On a folding drone, each arm must stay open or folded by itself, and this spring piece on the arm's root does the holding. The datum is the pivot axis on the root's flat top, which is 5.2 in radius. A fixed post 4 across passes through the middle. Overhead is a fixed track, 2.9 above the root and 3.3 to 6.9 from the axis, with a ridge at 2.6 just before each end of the swing; at the end itself the spring rests on the ridge's 35° flank. It must resist 12 N·mm there, yet let a hand push it past. Measured from the direction of contact, the root has screw holes for 1.4 mm screws at 180° and 132° to one side, 3.6 out, and two motor leads of 0.8 come up at 132° on the other side. Half the arms are mirrored. Allow for 800,000 a year.

Holding 12 N·mm on a 35° flank at 4.5 mm radius takes 12 / (4.5 x tan 35°) = 3.8 N of spring force. A closed ring of acetal, which springs back well and slides on the track without grease, can give it in one moulding.

The ring is 1.5 mm thick. Its back lies flat under the screw heads, and from a knee just ahead of them the front rises at 9°. A rounded bump on the front tops out at 3.2 mm, so the track presses it by 0.3 mm and the ridge by 0.6 mm. At an estimated 30 N/mm that gives 9 N at the stop when new, and 18 N under the ridge. To push past takes 18 x 4.5 x tan 35° = 57 N·mm and some friction, which is still light for a hand on the arm. The front stands 0.87 mm clear under the bump, so it does not bottom on the ridge.

The thickness is chosen for the aged ring. It is always bent, and acetal kept bent loses about half its force within months: some 4.5 N remain, and the flank then holds 4.5 x 4.5 x tan 35° = 14 N·mm, against the 12 needed. A ring 1.2 mm thick has about half the stiffness; it would fall to some 2.3 N, and hold only 7 N·mm. The screw heads, whose tops are 2.7 mm above the root, stay lower than the track and stop short of the ridges.

The 4.6 mm bore clears the post. Equal 1.7 mm holes at 132° on both sides take either a screw or the leads, so the same piece fits both hands of arm.

The model, in FreeCAD:

```python
"""Pivot disc. Screwed on the arm's root, and drawn unbent: the track overhead presses its bump down. It acts alike both ways"""

import math
import FreeCAD as App
import Part
from FreeCAD import Vector

CLEAR = 1.6
DISC_R, DISC_OFFSET, DISC_BORE, DISC_T = 4.9, -0.2, 4.6, 1.5  # the rim is set back, so that the front has room to flatten; thick enough to hold at half its first force
DISC_KNEE, DISC_SLOPE = -1, 9  # the spring begins ahead of the screws' heads, which bear on the level part
DISC_SCREW_R, DISC_HOLE_ANGLE, DISC_EYE = 3.6, 132, 1.7  # three holes: two take screws, the third guides the motor's leads
BUMP_R = 0.8
BUMP_X = (3.4, 4.5)
BUMP_TOP = 3.2


def lean(height, draft):
    return abs(height) * math.tan(math.radians(draft))


def polar(r, angle):
    return r * math.cos(math.radians(angle)), r * math.sin(math.radians(angle))


def disc_side(z0, z1):
    """A band along the disc, seen from the side: level at the back, and rising from the knee."""
    line = [(-3 * DISC_R, 0), (DISC_KNEE, 0), (3 * DISC_R, lean(3 * DISC_R - DISC_KNEE, DISC_SLOPE))]
    points = [Vector(x, -3 * DISC_R, z + z0) for x, z in line] + [Vector(x, -3 * DISC_R, z + z1) for x, z in line[::-1]]
    return Part.Face(Part.makePolygon(points + points[:1])).extrude(Vector(0, 6 * DISC_R, 0))


disc = Part.makeCylinder(DISC_R, BUMP_TOP, Vector(DISC_OFFSET, 0, 0))
holes = [Part.makeCylinder(DISC_BORE / 2, BUMP_TOP)]
for s in (-1, 1):
    x, y = polar(DISC_SCREW_R, s * DISC_HOLE_ANGLE)
    holes.append(Part.makeCylinder(DISC_EYE / 2, BUMP_TOP, Vector(x, y, 0)))
holes.append(Part.makeCylinder((CLEAR - 0.1) / 2, BUMP_TOP, Vector(-DISC_SCREW_R, 0, 0)))
disc = disc.cut(holes).common(disc_side(0, DISC_T))

x, z = BUMP_X[1], BUMP_TOP - BUMP_R
left, right = Vector(x, -BUMP_R, z), Vector(x, BUMP_R, z)
foot = Part.makePolygon([left, Vector(x, -BUMP_R, z - BUMP_R), Vector(x, BUMP_R, z - BUMP_R), right])
crown = Part.Arc(right, Vector(x, 0, BUMP_TOP), left).toShape()
along = Vector(-1, 0, -lean(1, DISC_SLOPE)).normalize()  # the bump rises with the ring, and so bears at its outer end
bump = Part.Face(Part.Wire(foot.Edges + [crown])).extrude(along * (BUMP_X[1] - BUMP_X[0]))

result = disc.fuse(bump).removeSplitter()
Part.show(result)
```
